The sill ties the feet of two door posts together at the end of a mesh animal trap, and closes the gap under the door to paws.

Measured from the ground, the trap's centre and the last cross wire ("out"):

- Post flanges to join: inner faces 22.75 mm out, flat from 97.25 to 112.75 mm either side of centre. Behind each stands a block 12 mm wide, centred at 106.75 mm and 18 mm high, to be joined at the same place.
- Mesh floor: underside 4.8 mm up, ending 1.25 mm out.
- Four rings of 8 mm bore and 1.5 mm wire tie it to the mesh, 70 and 98 mm either side of centre, centred 1.4 mm out and 6 mm up.
- Door: inner face 25 mm out, foot on the ground. It can be forced up 9.6 mm before its lock holds.
- Animals step over the sill. Wet ground.
- 4,000 a year.

Two heights compete here: the welds want a tall flange, and the doorway wants a low step. So the flange is 15 mm high at the ends, where it gives the electrodes a flat lap of about 15 × 12 mm, and is cut down to 9 mm across the 194.5 mm doorway. With the leg's underside 3 mm above the ground, the lip's top is at 12 mm, still 2.4 mm above the foot of a door forced up against its lock.

The 24 mm leg slides under the mesh floor with 0.3 mm to spare and laps its ends by 2.5 mm. Its 7 mm holes let the rings through. The length of 224 mm stops 0.75 mm short of the posts' folds at each end, so the flange lies flat for welding.

The material is 1.5 mm galvanised DX51D, laser-cut with the lip in the blank, folded once and brushed by hand.

The model, in FreeCAD:

```python
"""Sill. A rail whose flange is cut down across the doorway.

Drawn standing on end: -x is up, +y runs in towards the mesh and z across the trap. The origin is on the fold's outer
corner at one end: 3 mm above the ground, 22.75 mm out from the last cross wire and 112 mm from the trap's centre.
"""

import FreeCAD as App
import Part
from FreeCAD import Vector

SHEET = 1.5
BEND_R = 1.5
CORNER_R = 2
PITCH, MESHES_LONG, MESHES_ACROSS = 28, 40, 8
WIRE = 2.5  # rather than 2, which would yield when the loaded trap is carried
HALF_L, HALF_W = MESHES_LONG * PITCH / 2, MESHES_ACROSS * PITCH / 2
COLLAR_OUT = 1.5 * WIRE + SHEET
RAIL_RING_X = [i * PITCH for i in (-3.5, -2.5, 2.5, 3.5)]
COLLAR_Y, SLOT = HALF_L - WIRE / 2, 3
GUIDE_LEG = 30
GUIDE_FLANGE = 20
GUIDE_X, GUIDE_Y = HALF_W + COLLAR_OUT, COLLAR_Y + GUIDE_LEG
LINER_Y = GUIDE_Y - SHEET - SLOT
RAIL_Y = LINER_Y - SHEET
RAIL_FLANGE, DOORWAY = 15, 2 * (GUIDE_X - GUIDE_FLANGE)
SILL_LIP = 9  # across the doorway the sill's flange is a low lip, which keeps paws from under the door
RING_HOLE, RING_HOLE_Y = 7, HALF_L + 7.5
RAIL_HOLES = [(RING_HOLE_Y, HALF_W + x, RING_HOLE) for x in RAIL_RING_X]
RAIL = (COLLAR_Y, RAIL_Y, RAIL_FLANGE, 2 * HALF_W, RAIL_HOLES)


def fillet_at(shape, radius, midpoints):
    """Rounds the straight edges that have these midpoints."""
    edges = [e for e in shape.Edges if any(e.CenterOfMass.distanceToPoint(p) < 1e-4 for p in midpoints)]
    return shape.makeFillet(radius, edges)


def folded_angle(edge, corner, flange, length, holes):
    """Stands on its outer corner: the pierced leg runs to +y, the flange to -x."""
    leg = corner - edge
    outline = [(0, 0), (0, leg), (-SHEET, leg), (-SHEET, SHEET), (-flange, SHEET), (-flange, 0), (0, 0)]
    profile = Part.Face(Part.makePolygon([Vector(x, y, 0) for x, y in outline]))
    angle = profile.extrude(Vector(0, 0, length))
    angle = fillet_at(angle, BEND_R, [Vector(-SHEET, SHEET, length / 2)])
    angle = fillet_at(angle, BEND_R + SHEET, [Vector(0, 0, length / 2)])
    corners = [Vector(x, y, z) for x, y in ((-SHEET / 2, leg), (-flange, SHEET / 2)) for z in (0, length)]
    angle = fillet_at(angle, CORNER_R, corners)
    for y, z, d in holes:
        angle = angle.cut(Part.makeCylinder(d / 2, SHEET, Vector(-SHEET, corner - y, z), Vector(1, 0, 0)))
    return angle


def make_cross_rail():
    return folded_angle(*RAIL)


doorway = Part.makeBox(
    RAIL_FLANGE, SHEET, DOORWAY, Vector(-SILL_LIP - RAIL_FLANGE, 0, HALF_W - DOORWAY / 2)
)
doorway = doorway.makeFillet(CORNER_R, [e for e in doorway.Edges if abs(e.Length - SHEET) < 1e-4])
sill = make_cross_rail().cut(doorway).removeSplitter()

result = sill
Part.show(result)
```
